Two supply lamps and the auto/manual selector on the front of a transfer switch need marking. The label for them lies in a recess of the plastic cover, 64 x 27.3 mm and 0.4 mm deep, with square corners.

Positions from the middle of the recess, with the supply end up:
- Lamps: 3 mm, just below the recess floor, 21 mm left and right and 3.1 mm up. They must stay visible.
- Selector: a rocker switch whose 21 x 15 mm flange sits on the recess floor, centred 3.9 mm down.

Fingers work the selector and brush over the label. The cabinet is dry and indoors. Yearly need: 30,000.

Self-adhesive polyester film, 0.2 mm thick, takes print and needs no fasteners. In the 0.4 mm recess it lies 0.2 mm below the cover's face, so a finger working the selector doesn't catch its edge.

The label is die-cut to 63.4 x 26.7 mm. That leaves 0.3 mm all round, enough to lay it by hand without it riding up the recess wall. Corners have a 0.5 mm radius. Two 3.2 mm holes leave the lamps in view.

The selector's flange must sit on the cover, not on film, so the label is cut away round it with 0.5 mm to spare: the cut-out is 22 mm wide, with its upper edge 4.1 mm above the middle. A label laid against the recess's side wall sits 0.3 mm off centre, which still leaves 0.2 mm. With only 0.2 mm to spare at the sides, it would put 0.1 mm of film under the flange. This cut-out is a notch, open at the lower edge. A closed hole would leave a strip less than 2 mm wide under the flange, which would stretch or tear as the label is peeled and laid.

CAD program (CadQuery, mm):

```python
"""Panel label."""

import cadquery as cq

PANEL, PANEL_Y, SELECTOR_Y = (64, 27.5), 36.3, 32.5
REAR_LAMP = (21, 39.5)
LABEL = 0.2


def rect(x0, x1, y0, y1):
    return (
        cq.Workplane("XY")
        .center((x0 + x1) / 2, (y0 + y1) / 2)
        .rect(abs(x1 - x0), abs(y1 - y0))
    )


def lamp_places():
    x, y = REAR_LAMP
    return [(side * x, y) for side in (-1, 1)]


label = (
    cq.Workplane("XY")
    .box(PANEL[0] - 0.6, PANEL[1] - 0.8, LABEL, centered=(True, True, False))
    .edges("|Z")
    .fillet(0.5)
    .faces(">Z")
    .workplane(origin=(0, 0, 0))
    .pushPoints([(x, y - PANEL_Y) for x, y in lamp_places()])
    .hole(3.2)
    .cut(rect(-11, 11, -PANEL[1], SELECTOR_Y - PANEL_Y + 7.9).extrude(LABEL))
)

result = label
```
